Eight glass cells ride in this block through a light beam, kept at temperature by water. Sizes in mm: x along the beam, y along the row from its middle, heights from the underside.
- Cells: 12.5 square, 45 tall, every 16 from y = −56 to 56. They stand 2.7 below the underside; light crosses at height 5.8.
- A leaf spring per cell presses towards −x. It needs 1.5 beside the cell, and M2 threads at x = 17.9, 4 either side of the cell's centre.
- Water: 2 bar, passage at least 3. Both hoses at the −y end. Fittings and plugs: M6, 8 long, on 6 × 1 O-rings, flanges up to 10.
- Plate below: x −13 to 20, y ±67; M3 screws at (−8.5, 0), (−8.5, ±62), (−2.5, ±16); 3 mm dowels at (−9.5, ±32); 10 mm window at (−5.5, 48).
- A hand may press 100 N on an end pocket.
- 150 yearly.

Heat has to cross from water to glass, so the block is solid 6061-T6, 134 × 33 × 28 mm, milled and anodised. Pockets are 12.7 mm along the row and 14 mm along the beam: 0.2 mm play one way, 1.5 mm for the spring the other. Drilled 3.5 mm reliefs clear the cells' corners, so no broach is needed.

Two 5 mm galleries run through the thick wall, drilled from both ends because of their length. A cross hole at y = 48 joins them, so water enters low and returns high. The five mouths are alike: M6 with an O-ring recess 0.8 mm deep. The ports are 10.4 mm apart, just enough for two 10 mm flanges.

Light holes are 5.5 mm in the thin wall. In the water wall they are 4.5 mm, which leaves 1.65 mm to the lower gallery and about 1.5 mm to the end threads; at 2 bar that is ample.

The part in CadQuery (millimetres):

```python
"""Cell block."""

import cadquery as cq

PITCH = {2: 0.4, 2.5: 0.45, 3: 0.5, 4: 0.7, 5: 0.8, 6: 1.0}
TAP_DEPTH = 7
SHORT_TAP_DEPTH = 5.5
DOWEL_D = 3
DOWEL_LENGTH = 8
DOWEL_PRESS = 2.97
EDGE, SEAM = 0.5, 0.3
CELLS, CELL_PITCH = 8, 16
CELL_Y = [(k - (CELLS - 1) / 2) * CELL_PITCH for k in range(CELLS)]
HOLDER_L = 134
HOLDER_FAR = -13
HOLDER_NEAR = 20
HOLDER_CORNER = 1.5
BLOCK_T = 28
TOP_STEP, MOUTH = 0.8, 0.6  # the row of pockets lies a step below the jacket's wall; the cells' lead-in
RIM_H = BLOCK_T - TOP_STEP
POCKET_X, POCKET_W, POCKET_L = 8.5, 14, 12.7
CORNER_HOLE_D, CORNER_HOLE_IN = 3.5, 1.2  # drilled reliefs clear the cells' corners
TROUGH_DEPTH = 2.7
APERTURE_D, APERTURE_H = 5.5, 8.5 - TROUGH_DEPTH
FAR_APERTURE_D = 4.5  # leaves a wall of 1.6 to the lower gallery
FLOOR_SCREWS = [(-8.5, y) for y in (-62, 0, 62)] + [(-2.5, y) for y in (-16, 16)]
FLOOR_DOWELS, FLOOR_DOWEL_OUT = [(-9.5, -32), (-9.5, 32)], 2.5
PORT_X, PORT_H, PORT_THREAD, PORT_DEPTH = -4.5, (12.2, 22.6), 6, 9.5
PORT_RELIEF_D, PORT_RELIEF_L = 6.2, 2.5  # clears the barb's plain shank
GALLERY_D = 5
RISER = (-5.5, 48)
SEAL_D = 8.6
SEAL_DEPTH = 0.8
LEAF_SCREWS = [(2.4, -4), (2.4, 4)]
LEAF_X, LEAF_TAP_DEPTH = POCKET_X + POCKET_W / 2, 5
UP = (0, 0, 1)
DOWN = (0, 0, -1)
AFT = (0, 1, 0)
FORE = (0, -1, 0)
NEAR = (1, 0, 0)


def facing(way, points):
    """Places on a face that looks that way."""
    return [cq.Location(cq.Plane(p, (0, 1, 0) if way[0] else (1, 0, 0), way)) for p in points]


def under(points):
    return facing(DOWN, [(x, y, 0) for x, y in points])


def both(width):
    return -width / 2, width / 2


def drill(part, places, d, depth):
    tools = cq.Workplane().pushPoints(places).cylinder(
        depth, d / 2, direct=cq.Vector(0, 0, -1), centered=(True, True, False)
    )
    return part.cut(tools)


def tap(part, places, d, depth=TAP_DEPTH):
    """A blind thread, drilled three pitches deeper."""
    part = drill(part, places, d, depth)
    return drill(part, places, d - PITCH[d], depth + 3 * PITCH[d])


def countersink(part, places, d, head_d):
    cone = cq.Solid.makeCone(head_d / 2, d / 2, (head_d - d) / 2, cq.Vector(0, 0, 0), cq.Vector(0, 0, -1))
    return part.cut(cq.Workplane().pushPoints(places).eachpoint(lambda loc: cone.moved(loc)))


def seat(part, places, d, depth, lead_in):
    """A reamed or bored hole with a lead-in."""
    part = drill(part, places, d, depth)
    return countersink(part, places, d, d + 2 * lead_in)


def dowel_seat(part, places, d, depth):
    """A blind reamed hole, with room for chips under it."""
    part = seat(part, places, d, depth + 0.5, 0.3)
    return drill(part, places, DOWEL_D - 0.2, depth + 1.5)


POCKETS = [(POCKET_X, y) for y in CELL_Y]
CORNER_HOLES = [(x + dx, y + dy) for x, y in POCKETS for dy in both(POCKET_L - 2 * CORNER_HOLE_IN) for dx in both(POCKET_W - 2 * CORNER_HOLE_IN)]
STEP_X = POCKET_X - POCKET_W / 2 - MOUTH
LEAF_HOLES = [(LEAF_X + x, cell + y) for cell in CELL_Y for x, y in LEAF_SCREWS]

part = (
    cq.Workplane("XY", origin=((HOLDER_FAR + HOLDER_NEAR) / 2, 0, 0))
    .rect(HOLDER_NEAR - HOLDER_FAR, HOLDER_L)
    .extrude(BLOCK_T)
    .edges("|Z")
    .chamfer(HOLDER_CORNER)
    .faces(">Z")
    .edges()
    .chamfer(EDGE)
)
step = [(STEP_X, RIM_H), (HOLDER_NEAR, RIM_H), (HOLDER_NEAR, BLOCK_T), (STEP_X - TOP_STEP, BLOCK_T)]
part = part.cut(cq.Workplane("XZ", origin=(0, HOLDER_L / 2, 0)).polyline(step).close().extrude(HOLDER_L))
part = part.edges(
    cq.selectors.BoxSelector((POCKET_X, -HOLDER_L, RIM_H - 0.01), (HOLDER_NEAR + 1, HOLDER_L, RIM_H + 0.01))
).chamfer(SEAM)

part = part.cut(cq.Workplane("XY").pushPoints(POCKETS).rect(POCKET_W, POCKET_L).extrude(BLOCK_T))
part = part.cut(cq.Workplane("XY").pushPoints(CORNER_HOLES).circle(CORNER_HOLE_D / 2).extrude(BLOCK_T))
mouth = (
    cq.Workplane("XY", origin=(0, 0, RIM_H - MOUTH))
    .rect(POCKET_W, POCKET_L)
    .workplane(offset=MOUTH)
    .rect(POCKET_W + 2 * MOUTH, POCKET_L + 2 * MOUTH)
    .loft(ruled=True)
    .val()
)
part = part.cut(cq.Workplane("XY").pushPoints(POCKETS).eachpoint(lambda loc: mouth.moved(loc)))

apertures = facing(NEAR, [(HOLDER_NEAR, y, APERTURE_H) for y in CELL_Y])
part = drill(part, apertures, APERTURE_D, HOLDER_NEAR - POCKET_X)
part = drill(part, apertures, FAR_APERTURE_D, HOLDER_NEAR - HOLDER_FAR)
part = tap(part, facing(UP, [(x, y, RIM_H) for x, y in LEAF_HOLES]), 2, LEAF_TAP_DEPTH)

# The jacket: in by the lower gallery, up the riser, out by the upper one. All five mouths have an O-ring's seat
ports = facing(FORE, [(PORT_X, -HOLDER_L / 2, z) for z in PORT_H])
mouths = ports + facing(AFT, [(PORT_X, HOLDER_L / 2, z) for z in PORT_H]) + under([RISER])
part = drill(part, ports, GALLERY_D, HOLDER_L)
part = drill(part, under([RISER]), GALLERY_D, PORT_H[1])
part = drill(part, mouths, PORT_THREAD, PORT_DEPTH)
part = drill(part, mouths, PORT_RELIEF_D, PORT_RELIEF_L)
part = drill(part, mouths, SEAL_D, SEAL_DEPTH)
part = tap(part, under(FLOOR_SCREWS), 3, SHORT_TAP_DEPTH)
part = dowel_seat(part, under(FLOOR_DOWELS), DOWEL_PRESS, DOWEL_LENGTH - FLOOR_DOWEL_OUT)

result = part
```
